Every takeout robot has two arms, each carried along a horizontal beam by one of these plates (600 a year, one pattern for both). With y along the beam and z from its centreline, the plate rides on four ball blocks at y = 25 and 104, z = ±55, each with M5 threads on 36 x 32 mm; on its outer face stands a 16 mm thick arm bracket, edge on at y = 126 from z = -119 to 134, and a lift stop at y = 74, z = -99. A 40 mm square locking cylinder sits behind it at y = 32, z = -210.5, its 12 mm pin passing through; drive brackets fix to its rear face near y = 92, z = 106 and -106, and a deck lies on top at z = 134, propped by a 12 mm thick gusset on the rear face near y = 4, z = 112. A 17 mm square proximity switch, which tells that the arm is up, is screwed against the plate's edge at y = 12, z = -181. When the lift lands, the arm presses down with about 0.3 kN, 72 mm in front of the blocks' face.

Landing gives 300 N x 0.072 m = 22 Nm, which the blocks, 110 mm apart in height, take as some 200 N. Strength is easy; what counts is a flat, true seat for blocks and bracket. So the plate is S235, cut by laser, then faced on both sides to 14 mm.

The main field runs from y = -2 to 140 and z = -125 to 134, enough for the blocks, the bracket and the deck. Only the lock and the switch need to be lower, so a tongue 40 mm wide, as wide as the cylinder, reaches down to z = -231. Its 12 mm hole is reamed and steadies the pin close to its load.

Block screws are sunk 7 mm, since the bracket stands over four of them. Four M8 screws and two 8 mm dowels hold the bracket square. Holes for both arms' drive brackets are in every plate, so there is one part to stock.

The model, in build123d:

```python
"""Saddle."""

import math
from collections import namedtuple
from itertools import groupby
from build123d import *

CROSS_FRONT = {"Product": -250, "Runner": -15}
PITCH = {3: 0.5, 4: 0.7, 5: 0.8, 6: 1, 8: 1.25, 10: 1.5, 12: 1.75}
CLEAR = {3: 3.4, 4: 4.5, 5: 5.5, 6: 6.6, 8: 9, 10: 11, 12: 13.5}
COUNTERBORE = {4: 8, 5: 10, 6: 11, 8: 15}
PRESS = 0.02
LEAD_IN = 0.4
FRAME_DOWEL = (8, 16)
Guide = namedtuple("Guide", "rail width height length steel across along nipple")
BLOCK_20 = Guide(20, 44, 30, 77.5, 50.5, 32, 36, 12)                                                     # HGH20CA
BLOCK_15 = Guide(15, 34, 24, 56.8, 39.8, 26, 26, 5.7)                                                    # EGH15CA
FLANGE_15 = Guide(15, 52, 24, 56.8, 39.8, 41, 26, 5.7)                                                   # EGW15CB
NOSE_SEAT = 15
ROD_NUT = 5
SENSOR = 17
SENSOR_HOLES = 10.5
FOOT_T = 24
COLUMN_H = 309
HEAD_T = 14
BEAM_H = 120
SOLE_DEPTH = 1
SEAT_DEPTH = 4
BEAM_Z = FOOT_T + COLUMN_H + HEAD_T - SOLE_DEPTH
TRAVERSE_RAIL_Z = BEAM_Z + BEAM_H - SEAT_DEPTH
CARRIAGE_Z = TRAVERSE_RAIL_Z + BLOCK_20.height
CARRIAGE_T = 19
CARRIAGE_TOP = CARRIAGE_Z + CARRIAGE_T
RISER_T = 24
CROSS_W = 70
CROSS_H = 148
CROSS_SEAT = 1.5                                       # milled off the beam's face under each rail
CROSS_X, CROSS_Z = CROSS_SEAT - CROSS_W / 2, CARRIAGE_TOP + RISER_T + CROSS_H / 2
CROSS_TOP, CROSS_BOTTOM = CROSS_Z + CROSS_H / 2, CROSS_Z - CROSS_H / 2
CROSS_RAIL_Z = 55
AXIS_OFF = 32                                          # cylinders and absorbers, off the beam's face
CYLINDER_X = -75
CROSS_ROD_OUT = 75
RUNNER_NOSE_Y = -350
ARM_X, ARM_Y = 102, {"Product": -615, "Runner": -368}
SADDLE_X, SADDLE_T, SADDLE_TOP = BLOCK_20.height - ARM_X, 14, 134
SADDLE = [(-2, SADDLE_TOP), (-2, -125), (12, -163), (12, -231), (52, -231), (52, -163), (80, -125), (140, -125), (140, SADDLE_TOP)]
SADDLE_BLOCKS = (25, 104)
DECK_Z = CROSS_Z + SADDLE_TOP
DECK_T = 4
BRIDGE_Y = 85
GUSSET_T = 12
STAGE2_D = 30
STAGE1 = 40
STAGE1_Y = STAGE2_D + FLANGE_15.height + STAGE1 / 2
BACK_Y = STAGE1_Y + STAGE1 / 2 + BLOCK_15.height
BACK_T = 16
LIFT_STOP, UP_STOP_Z = (40, 32), 490                   # one stop slides along the first stage and sets the depth; one on the saddle ends the way up
LOCK_Y = 32
LOCK_Z = 398.5
LOCK_L = 58
LOCK_PIN_D = 12
UP_SENSOR_Z = 428
SENSOR_GAP = 1.5
SENSOR_NOSE = 18
BASE_X0 = -48
X, Y, Z = Vector(1, 0, 0), Vector(0, 1, 0), Vector(0, 0, 1)
UPRIGHT = (Align.CENTER, Align.CENTER, Align.MIN)
Bore = namedtuple("Bore", "at way d depth kind through pitch screw sunk nut lead_ins pin", defaults=(True, 0, None, 0, 0, 0, None))


def bolts(m, length, way, thickness, points, sunk=0, head="Screw"):
    """Clearance holes, with the screw that each takes."""
    return [Bore(Vector(p), way, CLEAR[m], thickness, "clear", screw=(head, m, length), sunk=sunk) for p in points]


def tapped(m, depth, way, points, through=False, pitch=None):
    return [Bore(Vector(p), way, m, depth, "tap", through, pitch or PITCH[m]) for p in points]


def reamed(d, depth, way, points, through=True, lead_ins=1):
    """Fitting holes, with a lead-in at the mouth or at both ends."""
    return [Bore(Vector(p), way, d, depth, "ream", through, lead_ins=lead_ins) for p in points]


def dowels(pin, way, points, wall=0):
    """Press holes, with the dowel that each takes: driven flush through a wall, or home in a blind hole, out of which its other half stands."""
    return [b._replace(pin=pin) for b in reamed(pin[0] - PRESS, wall or pin[1] / 2, way, points, bool(wall))]


def moved(place, point):
    return (place * Pos(point)).position


def turned(place, way):
    return moved(place, way) - place.position


def under(holes, place, own, wall=0, gap=0):
    """Tapped holes in the piece at `own` for the screws of the piece at `place`: through a wall, or blind."""
    shift, out = own.inverse() * place, []
    for b in holes:
        _, m, length = b.screw
        depth = wall or math.ceil(length - b.depth + b.sunk - gap + 1.5 * PITCH[m])
        out += tapped(m, depth, turned(shift, b.way), [moved(shift, b.at + b.way * (b.depth + gap))], bool(wall))
    return out


def core_d(b):
    """The drill that comes before tap or reamer."""
    return round((b.d - {"tap": b.pitch, "ream": 0.2 if b.d < 10 else 0.3}.get(b.kind, 0)) * 20) / 20


def core_depth(b):
    """How deep the core of a blind thread or fitting hole is drilled."""
    return b.depth + (math.ceil(2 * b.pitch) or 1)


def mouths(b):
    """The ends of a hole that have a lead-in, each looking into it."""
    return [b, b._replace(at=b.at + b.way * b.depth, way=-b.way)][:b.lead_ins]


def pairs(a, b):
    return [(i * a / 2, j * b / 2) for i in (-1, 1) for j in (-1, 1)]


def facing(at, z_dir, x_dir):
    return Plane(at, x_dir=x_dir, z_dir=z_dir).location


SENSOR_BOLTS = bolts(3, 22, -Z, SENSOR, [(0, y, SENSOR) for y in (-SENSOR_HOLES / 2, SENSOR_HOLES / 2)])
ROD_SEAT = CROSS_ROD_OUT - 2 * ROD_NUT - NOSE_SEAT      # from a crosswise cylinder's shoulder to what its rod holds
CROSS_CYLINDER_AT = {"Product": facing((CYLINDER_X, ARM_Y["Product"] + BRIDGE_Y, CROSS_TOP + AXIS_OFF), -Y, X),
                     "Runner": facing((CROSS_X, RUNNER_NOSE_Y, CROSS_BOTTOM - AXIS_OFF), -Y, Z)}
RUNNER_ROD_AT = CROSS_CYLINDER_AT["Runner"] * Pos(0, 0, CROSS_FRONT["Runner"])
SADDLE_AT = Pos(SADDLE_X, 0, CROSS_Z)
BACK_X0 = SADDLE_X + SADDLE_T
UP_STOP_AT = facing((BACK_X0, STAGE1_Y, UP_STOP_Z + LIFT_STOP[0] / 2), X, Y)
DECK_AT = Pos(BACK_X0, 0, DECK_Z)
LUG_AT = Pos(SADDLE_X, RUNNER_ROD_AT.position.Y + ROD_SEAT - ARM_Y["Runner"], CROSS_BOTTOM - AXIS_OFF)
LOCK_AT = facing((SADDLE_X, LOCK_Y, LOCK_Z), -X, Y)
UP_SENSOR_AT = facing((BASE_X0 - SENSOR_GAP - SENSOR_NOSE, SADDLE[2][0], UP_SENSOR_Z), -Y, X)
LIFT_STOP_HOLES = bolts(6, 30, -Z, LIFT_STOP[1], [(0, y, LIFT_STOP[1]) for y in (-10, 10)], 11)
SADDLE_BLOCK_BOLTS = bolts(5, 12, -X, SADDLE_T, [(SADDLE_T, y + a, side * CROSS_RAIL_Z + b) for y in SADDLE_BLOCKS for side in (-1, 1)
                                                for a, b in pairs(BLOCK_20.along, BLOCK_20.across)], 7)
SADDLE_BACK_BOLTS = bolts(8, 30, X, SADDLE_T, [(0, BACK_Y + BACK_T / 2, z) for z in (-104, -18, 18, 104)])
SADDLE_DOWELS = dowels(FRAME_DOWEL, -X, [(SADDLE_T, BACK_Y + BACK_T / 2, side * CROSS_RAIL_Z) for side in (-1, 1)])
BRIDGE_BOLTS = bolts(6, 20, -X, SADDLE_T, [(SADDLE_T, BRIDGE_Y + NOSE_SEAT / 2, z) for z in (93, 119)], 7)
GUSSET_BOLTS = bolts(4, 16, -X, SADDLE_T, [(SADDLE_T, SADDLE[0][0] + GUSSET_T / 2, z) for z in (103, 122)], 6)
LUG_BOLTS = bolts(6, 20, -X, SADDLE_T, [(SADDLE_T, LUG_AT.position.Y + NOSE_SEAT / 2, LUG_AT.position.Z - CROSS_Z + z) for z in (-8, 8)], 7)
LOCK_BOLTS = bolts(5, 70, -Z, LOCK_L, [(x, y, LOCK_L) for x, y in pairs(28, 28)])
DECK_SADDLE_BOLTS = bolts(5, 12, -Z, DECK_T, [(-SADDLE_T / 2, y, DECK_T) for y in (26, 70)], head="Button screw")
SADDLE_HOLES = (SADDLE_BLOCK_BOLTS + SADDLE_BACK_BOLTS + BRIDGE_BOLTS + GUSSET_BOLTS + LUG_BOLTS + under(LOCK_BOLTS, LOCK_AT, SADDLE_AT, SADDLE_T)
                + reamed(LOCK_PIN_D, SADDLE_T, X, [(0, LOCK_Y, LOCK_Z - CROSS_Z)]) + SADDLE_DOWELS + under(LIFT_STOP_HOLES, UP_STOP_AT, SADDLE_AT, SADDLE_T)
                + under(DECK_SADDLE_BOLTS, DECK_AT, SADDLE_AT) + under(SENSOR_BOLTS, UP_SENSOR_AT, SADDLE_AT))


def drill(holes):
    """Cuts a list of holes in the part that is being built. Threads are plain, at their major diameter."""
    for _, like in groupby(holes, key=lambda b: b[2:]):
        like = list(like)
        b = like[0]
        with Locations(*[Plane(h.at, z_dir=h.way) for h in like]):
            Cylinder(b.d / 2, b.depth, align=UPRIGHT, mode=Mode.SUBTRACT)
            if b.sunk:
                Cylinder(COUNTERBORE[b.screw[1]] / 2, b.sunk, align=UPRIGHT, mode=Mode.SUBTRACT)
            if b.kind in ("tap", "ream") and not b.through:
                Cylinder(core_d(b) / 2, core_depth(b), align=UPRIGHT, mode=Mode.SUBTRACT)
        if b.lead_ins:
            with Locations(*[Plane(end.at, z_dir=end.way) for h in like for end in mouths(h)]):
                Cone(b.d / 2 + LEAD_IN, b.d / 2 - LEAD_IN, 2 * LEAD_IN, align=UPRIGHT, mode=Mode.SUBTRACT)


def outline(corners, radius=0):
    """A face through corners (a, b), rounded by radius or by a corner's own third number."""
    with BuildSketch() as face:
        Polygon(*[c[:2] for c in corners], align=None)
        for a, b, *own in corners:
            if r := (own[0] if own else radius):
                fillet(face.vertices().sort_by_distance((a, b, 0))[0], r)
    return face.sketch


def along_x(face, x0, x1, mode=Mode.ADD):
    """Extrudes a face drawn in (y, z)."""
    extrude(Plane.YZ.offset(x0) * face, x1 - x0, dir=X, mode=mode)


with BuildPart() as saddle:
    along_x(outline(SADDLE, 3), 0, SADDLE_T)
    drill(SADDLE_HOLES)

result = saddle.part
```
